Design the holder for the free-rolling steel ball, 12.7 mm in diameter, that carries the nose of a small rover. It bolts up against a flat face through two M2 screws 14.7 mm apart, put in from below, with heads 3.8 mm wide and 1.3 mm high. The ball sits midway between them, and its lowest point must be 13 mm below that face. A pupil fits the ball by hand, without tools, and it must stay in when the rover is lifted. It rolls in every direction on table tops and smooth floors under about 1.5 N, and ramps of 10 degrees must not touch the holder. Yearly need: 2,000.

The ball has to snap in by hand and then slide in its seat for good, so I want a springy plastic with low friction: acetal, injection moulded.

Two jaws reach round the ball from a 1.8 mm flange. The seat is 12.9 mm across, 0.2 mm over the ball. Its lip, 1.7 mm below the ball's centre, is 12.42 mm, so the jaws spread by 0.28 mm in all as the ball goes in. The gaps between the jaws are at least 4.6 mm wide. They let the jaws spring and also take the 3.8 mm screw heads, which would otherwise need a wider flange.

The jaws end 2.4 mm below the ball's centre, with a 1 mm rounded edge. That leaves nearly 4 mm of ball showing and clears the ramp. A 6 mm hole opens the top of the seat.

Walls have 0.7 degrees of draft. Two slides form the outside and draw first, so the jaws are free to spring off the core.

The model, in FreeCAD:

```python
"""Caster holder. Two jaws round the ball's centre; the gaps between them take the screw heads and let the ball snap in.

The origin is the ball's centre, with z up; the flat face that the holder bolts against is at z = 6.65.
"""

import math
import FreeCAD as App
import Part
from FreeCAD import Vector

DRAFT = 0.7  # degrees, on moulded walls
M2_CLEAR = 2.4
BALL_D, BALL_PLAY, BALL_LIP = 12.7, 0.2, 12.42
CASTER_PITCH = 14.7
CUP_R, CUP_TOP, CUP_BOTTOM, CUP_GAP, CUP_EDGE = 7.6, 6.65, -2.4, 4.6, 1.0
CASTER_EAR = [(13.5, 0, 3.7), (0, 8.3, 5), (-13.5, 0, 3.7), (0, -8.3, 5)]
CASTER_EAR_T = 1.8
CASTER_EAR_EDGE = 0.5
CUP_VENT = 6.0


def rounded(corners, z):
    """A face at height z through corners (x, y, radius)."""
    points = [Vector(x, y, z) for x, y, _ in corners]
    arcs = []
    for i, (_, _, radius) in enumerate(corners):
        p = points[i]
        u = (points[i - 1] - p).normalize()
        v = (points[(i + 1) % len(points)] - p).normalize()
        half = u.getAngle(v) / 2
        reach = radius / math.tan(half)
        middle = p + (u + v).normalize() * (radius / math.sin(half) - radius)
        arcs.append((p + u * reach, middle, p + v * reach))
    edges = []
    for i, arc in enumerate(arcs):
        edges.append(Part.Arc(*arc).toShape())
        edges.append(Part.LineSegment(arc[2], arcs[(i + 1) % len(arcs)][0]).toShape())
    return Part.Face(Part.Wire(edges))


CASTER_HOLES = [(s * CASTER_PITCH / 2, 0) for s in (1, -1)]


def jaw_gap(length, top):
    low = (CUP_GAP + 0.2) / 2
    high = low - (top - CUP_BOTTOM) * math.tan(math.radians(DRAFT))
    x = -length / 2
    outline = Part.makePolygon([
        Vector(x, -low, CUP_BOTTOM),
        Vector(x, low, CUP_BOTTOM),
        Vector(x, high, top),
        Vector(x, -high, top),
        Vector(x, -low, CUP_BOTTOM),
    ])
    return Part.Face(outline).extrude(Vector(length, 0, 0))


ear_z = CUP_TOP - CASTER_EAR_T
flange = rounded(CASTER_EAR, ear_z).extrude(Vector(0, 0, CASTER_EAR_T))
flange = flange.makeFillet(CASTER_EAR_EDGE, [e for e in flange.Edges if abs(e.CenterOfMass.z - ear_z) < 1e-3])
flange = flange.fuse(Part.makeCylinder(CUP_R, CASTER_EAR_T, Vector(0, 0, ear_z))).removeSplitter()

cup_h = ear_z - CUP_BOTTOM
holder = Part.makeCone(CUP_R - cup_h * math.tan(math.radians(DRAFT)), CUP_R, cup_h, Vector(0, 0, CUP_BOTTOM))
holder = holder.makeFillet(CUP_EDGE, [e for e in holder.Edges if abs(e.CenterOfMass.z - CUP_BOTTOM) < 1e-3])
holder = holder.cut(jaw_gap(3 * CUP_R, ear_z))
holder = holder.fuse(flange).removeSplitter()

# seat, lip and lead-in
seat_r, lip_r = (BALL_D + BALL_PLAY) / 2, BALL_LIP / 2
lip_z = -math.sqrt(seat_r ** 2 - lip_r ** 2)
slope = 0.1 / (lip_z - CUP_BOTTOM)
holder = holder.cut(Part.makeSphere(seat_r))
holder = holder.cut(Part.makeCylinder(CUP_VENT / 2, CUP_TOP))
# the lead-in's cone runs on past the lip, inside the seat, up to z = 0
holder = holder.cut(Part.makeCone(lip_r + 0.1, lip_r + slope * lip_z, -CUP_BOTTOM, Vector(0, 0, CUP_BOTTOM)))

for x, y in CASTER_HOLES:
    holder = holder.cut(Part.makeCylinder(M2_CLEAR / 2, CUP_TOP - CUP_BOTTOM + 2, Vector(x, y, CUP_BOTTOM - 1)))

result = holder.removeSplitter()
Part.show(result)
```
